Please design the seal under a small service lid on a motor's rear bracket. Behind the lid is a chamber with the brake's plug, opened when the brake or the rear bearing is serviced.

From the chamber's centre: the opening is 22 × 29 mm with 3.5 mm corners. The machined land round it is at least 46 mm wide and reaches at least 20 mm each way lengthwise. The lid is flat steel, 1.5 mm thick and 45 × 39 mm. Four M3 screws stand on a 32 × 30 mm rectangle, and the lid should settle 0.8 mm above the land.

Coolant and oil reach the joint, which must meet IP67. Quantity is 6,000 a year.

Oil and coolant point to nitrile rubber, and a flat joint needs only a flat gasket, cut from sheet on a steel-rule die. One millimetre of thickness squeezed to 0.8 mm is 20% compression, which takes up small errors in a thin lid.

The outline is 45 × 39.4 mm with 3 mm corners, and the opening follows the chamber. That leaves a band 11.5 mm wide at the sides and 5.2 mm at the ends. The screw holes are 3.2 mm, close round the M3 thread. Between each hole and the chamber 4.3 mm of rubber remains, so coolant that creeps down a screw still meets a seal.

CAD program (build123d, mm):

```python
"""Lid gasket."""

from build123d import *

CHAMBER = (22, 29)  # holds the brake's plug
LID = (45, 39)
LID_GASKET = (LID[0], LID[1] + 0.4)
LID_PITCH = (32, 30)
GASKET_T = 1


def corners(wide, long):
    return [(sx * wide / 2, sy * long / 2) for sx, sy in ((1, 1), (-1, 1), (-1, -1), (1, -1))]


LID_SCREWS = corners(*LID_PITCH)
CHAMBER_CORNER = 3.5

with BuildPart() as gasket:
    with BuildSketch():
        RectangleRounded(*LID_GASKET, 3)
        RectangleRounded(*CHAMBER, CHAMBER_CORNER, mode=Mode.SUBTRACT)
        with Locations(*LID_SCREWS):
            Circle(3.2 / 2, mode=Mode.SUBTRACT)
    extrude(amount=GASKET_T)

result = gasket.part
```
